Please design the uppermost crate of a three-tier trickle filter. It holds a grid and four soft pads of 272 x 170 x 10 mm, and lets up to 800 L/h drip evenly into the crate below.

Heights are from the underside of its foot. The foot stands 10 mm deep in the lower crate's opening, 271.6 x 171.6 mm with 5.3 mm corner radii; that crate's rim measures 295 x 195 mm outside. Our rim lies at 126 mm, under a lid whose skirt is 296 x 196 mm inside.

Two pipe fittings pass through the front long wall, 82 mm either side of centre, at 92 mm. Their M22 stems have flats 20.2 mm apart, top and bottom, starting 0.7 mm inside the wall's outer face. They clamp 3 to 5 mm of wall and lever on it. The grid's nine legs stand at 80 x 64 mm pitch.

Flooded, the contents weigh 40 N. Labels clip on low at the sides. We need 30,000 a year.

Polypropylene suits a wet, thin-walled box, and at this volume it is injection moulded with side slides. The wall is 1.7 mm at the rim and thickens downwards with 0.6° of core draft. Below 112 mm the front wall is 1.5 mm thicker, which gives 3.6 mm at the ports.

The foot is 269.6 x 169.6 mm at its top, so it has 1 mm of play a side and drips stay inside the lower rim. Upright ribs at the corners join the two flanges and carry the load down.

The floor is 2.2 mm thick on 5 mm ribs. Its 96 holes of 4 mm, at 20 mm pitch, miss the ribs and the grid's legs. At 800 L/h they need about 5 mm of water above them.

Each port is 22.3 mm across with flats 20.5 mm apart, so the fitting can't turn. Its first 1 mm is round, to clear the round neck of the stem. Small clips above the lower flange hold the labels.

The model, in CadQuery:

```python
"""Top crate."""

import cadquery as cq

LENGTH = 300
WIDTH = 200
CRATE_L, CRATE_W, CRATE_R = 295, 195, 12
TIER, FOOT, FOOT_PLAY = 116, 10, 1
CRATE_H = FOOT + TIER
WALL, CORE_DRAFT = 1.7, 0.6  # the wall thickens from the rim down
FLOOR, FLOOR_RIB, FLOOR_PITCH, FLOOR_RIBS, SPRUE_D = 2.2, 5, 40, (7, 3), 4.5  # ribbed floor
FLOOR_Z = FLOOR_RIB + FLOOR
LINING, LINING_Z = 1.5, 112  # the front wall is thicker inside, where the pipes lever on it
FLANGE, RIB, RIB_DEPTH, RIB_TAPER = 2.2, 1.6, 10, 0.2
TUB_L, TUB_W, TUB_R = CRATE_L - 2 * RIB_DEPTH, CRATE_W - 2 * RIB_DEPTH, 7
FOOT_L, FOOT_W, INNER_R = TUB_L - 2 * (WALL + FOOT_PLAY), TUB_W - 2 * (WALL + FOOT_PLAY), TUB_R - WALL
RIB_X, RIB_Y, CROSS_Z = 110, 66, CRATE_H - 28
GRIP_Y, GRIP_H = 24, 12  # short ribs under the rim, at the ends
CLIP, CLIP_L, CLIP_H, CLIP_GAP, CLIP_Z, TAB_L = 2, 22, 7, 8, FOOT + 4, 12
SLOT, SLOT_X, SLOT_Y = (8, 3), 52, 20
DRIP_D, DRIP_PITCH, DRIPS = 4, 20, (12, 8)
UPPER_X = 82
UPPER_Z = 324
TOP_PORTS = [(x, UPPER_Z - 2 * TIER) for x in (-UPPER_X, UPPER_X)]
THREAD = 22
SHANK_FLATS, PORT_PLAY = 20.2, 0.3  # two flats key the upper shanks in their ports
PORT_MOUTH = 1  # the port is round so far into the wall, 0.3 deeper than the stem's round neck
ON_FLOOR = (True, True, False)


def rounded(length, width, radius):
    """A rectangle with rounded corners."""
    return cq.Sketch().rect(length, width).vertices().fillet(radius).reset()


def make_ledge(z, thickness, below, above):
    """A plate out to the crate's edge, drafted for the side slides."""
    edge = rounded(CRATE_L, CRATE_W, CRATE_R)
    ledge = cq.Workplane("XY", origin=(0, 0, z)).placeSketch(edge).extrude(thickness)
    for level, rise in ((z, -below), (z + thickness, above)):
        if rise:
            root = rounded(TUB_L - WALL, TUB_W - WALL, TUB_R).moved(cq.Location((0, 0, rise)))
            ledge = ledge.union(
                cq.Workplane("XY", origin=(0, 0, level)).placeSketch(edge, root).loft(ruled=True)
            )
    return ledge


def make_rib(x, y, turn, z, height):
    """An upright rib, drafted towards its outer edge."""
    return (
        cq.Workplane("XY", origin=(0, RIB_DEPTH / 2, 0))
        .placeSketch(cq.Sketch().trapezoid(RIB + 2 * RIB_TAPER, RIB_DEPTH, 89))
        .extrude(height)
        .rotate((0, 0, 0), (0, 0, 1), turn)
        .translate((x, y, z))
    )


def drain_slots():
    """Slots that let spilt water off the bottom tier's lower flange; here the rim below closes them."""
    lower = cq.Workplane("XY", origin=(0, 0, FOOT))
    sides = lower.rarray(2 * SLOT_X, CRATE_W - RIB_DEPTH, 2, 2).slot2D(*SLOT).extrude(FLANGE + RIB_TAPER)
    ends = (
        cq.Workplane("XY", origin=(0, 0, FOOT))
        .rarray(CRATE_L - RIB_DEPTH, 2 * SLOT_Y, 2, 2)
        .slot2D(*SLOT, angle=90)
        .extrude(FLANGE + RIB_TAPER)
    )
    return sides.union(ends)


def make_crate(grips=True):
    """The moulding of all three tiers, without its holes; the middle one has no grip ribs."""
    # cross ribs, at the corners only
    crate = (
        make_ledge(CROSS_Z, RIB, RIB_TAPER, RIB_TAPER)
        .cut(cq.Workplane("XY").box(2 * RIB_X, WIDTH, CRATE_H, centered=ON_FLOOR))
        .cut(cq.Workplane("XY").box(LENGTH, 2 * RIB_Y, CRATE_H, centered=ON_FLOOR))
    )

    # three upright ribs at each corner
    corner_rib = (
        cq.Workplane("XY", origin=(TUB_L / 2, TUB_W / 2, FOOT))
        .transformed(rotate=(0, 0, 45))
        .rect(3 * RIB_DEPTH, RIB)
        .extrude(TIER)
    )
    outline = (
        cq.Workplane("XY", origin=(0, 0, FOOT))
        .placeSketch(rounded(CRATE_L, CRATE_W, CRATE_R))
        .extrude(TIER)
    )
    uprights = (
        make_rib(RIB_X, TUB_W / 2, 0, FOOT, TIER)
        .union(make_rib(TUB_L / 2, RIB_Y, -90, FOOT, TIER))
        .union(corner_rib)
        .mirror("XZ", union=True)
        .mirror("YZ", union=True)
        .intersect(outline)
    )
    tub = (
        cq.Workplane("XY", origin=(0, 0, FOOT))
        .placeSketch(rounded(TUB_L, TUB_W, TUB_R))
        .extrude(TIER)
    )
    crate = (
        crate.union(tub.union(uprights))
        .union(make_ledge(FOOT, FLANGE, 0, RIB_TAPER))
        .union(make_ledge(CRATE_H - FLANGE, FLANGE, RIB_TAPER, 0))
    )
    if grips:
        for s in (1, -1):
            for y in (GRIP_Y, -GRIP_Y):
                crate = crate.union(make_rib(s * TUB_L / 2, y, -90 * s, CRATE_H - GRIP_H, GRIP_H))

    # label clips: two corners and a middle tab on each side
    for plane, reach, span in (("XZ", TUB_W / 2, RIB_X), ("YZ", TUB_L / 2, RIB_Y)):
        start = span - CLIP_GAP - CLIP_L
        corner = (
            cq.Workplane(plane)
            .polyline(
                [
                    (start, CLIP_Z),
                    (start + CLIP_L, CLIP_Z),
                    (start + CLIP_L, CLIP_Z + RIB),
                    (start + RIB, CLIP_Z + RIB),
                    (start + RIB, CLIP_Z + CLIP_H),
                    (start, CLIP_Z + CLIP_H),
                ]
            )
            .close()
            .extrude(reach + CLIP, both=True)
        )
        tab = (
            cq.Workplane(plane)
            .center(0, CLIP_Z + RIB)
            .rect(TAB_L, 2 * RIB)
            .extrude(reach + CLIP, both=True)
        )
        crate = crate.union(corner).union(corner.rotate((0, 0, 0), (0, 0, 1), 180)).union(tab)
    crate = crate.cut(drain_slots())

    # foot, which stands inside the rim below
    crate = crate.union(
        cq.Workplane("XY", origin=(0, 0, FOOT))
        .placeSketch(rounded(FOOT_L, FOOT_W, INNER_R))
        .extrude(-FOOT, taper=2)
    )
    cells = (
        rounded(FOOT_L - 2.5 * FLANGE, FOOT_W - 2.5 * FLANGE, INNER_R - FLANGE)
        .rarray(FLOOR_PITCH, FLOOR_PITCH, FLOOR_RIBS[0], 1)
        .rect(RIB, WIDTH, mode="s")
        .reset()
        .rarray(FLOOR_PITCH, FLOOR_PITCH, 1, FLOOR_RIBS[1])
        .rect(LENGTH, RIB, mode="s")
        .reset()
    )
    crate = crate.cut(cq.Workplane("XY").placeSketch(cells).extrude(FLOOR_RIB, taper=1))
    sprue = cq.Solid.makeCone(SPRUE_D / 2, SPRUE_D / 2 + RIB_TAPER, FLOOR_RIB)
    crate = crate.union(cq.Workplane(obj=sprue))

    # the room inside, narrower where the front wall is lined
    for lining, bottom in ((0, LINING_Z), (LINING, FOOT + FLANGE)):
        crate = crate.cut(
            cq.Workplane("XY", origin=(0, lining / 2, CRATE_H))
            .placeSketch(rounded(TUB_L - 2 * WALL, TUB_W - 2 * WALL - lining, INNER_R))
            .extrude(bottom - CRATE_H, taper=CORE_DRAFT)
        )
    crate = crate.cut(
        cq.Workplane("XY", origin=(0, 0, FOOT + FLANGE))
        .placeSketch(rounded(FOOT_L - 2 * FLANGE, FOOT_W - 2 * FLANGE, INNER_R - FLANGE))
        .extrude(FLOOR_Z - FOOT - FLANGE, taper=2)
    )
    return crate.faces(cq.selectors.NearestToPointSelector((0, 0, FLOOR_Z))).edges().fillet(1.2)


ports = (
    cq.Workplane("XZ")
    .pushPoints(TOP_PORTS)
    .circle((THREAD + PORT_PLAY) / 2)
    .extrude(WIDTH / 2)
    .intersect(
        cq.Workplane("XY", origin=(0, 0, TOP_PORTS[0][1])).box(LENGTH, 2 * WIDTH, SHANK_FLATS + PORT_PLAY)
    )
)
mouths = (
    cq.Workplane("XZ", origin=(0, -TUB_W / 2, 0))
    .pushPoints(TOP_PORTS)
    .circle((THREAD + PORT_PLAY) / 2)
    .extrude(-PORT_MOUTH)
)
drips = (
    cq.Workplane("XY")
    .rarray(DRIP_PITCH, DRIP_PITCH, *DRIPS)
    .circle(DRIP_D / 2)
    .extrude(FLOOR_Z)
)

result = make_crate().cut(ports).cut(mouths).cut(drips)
```
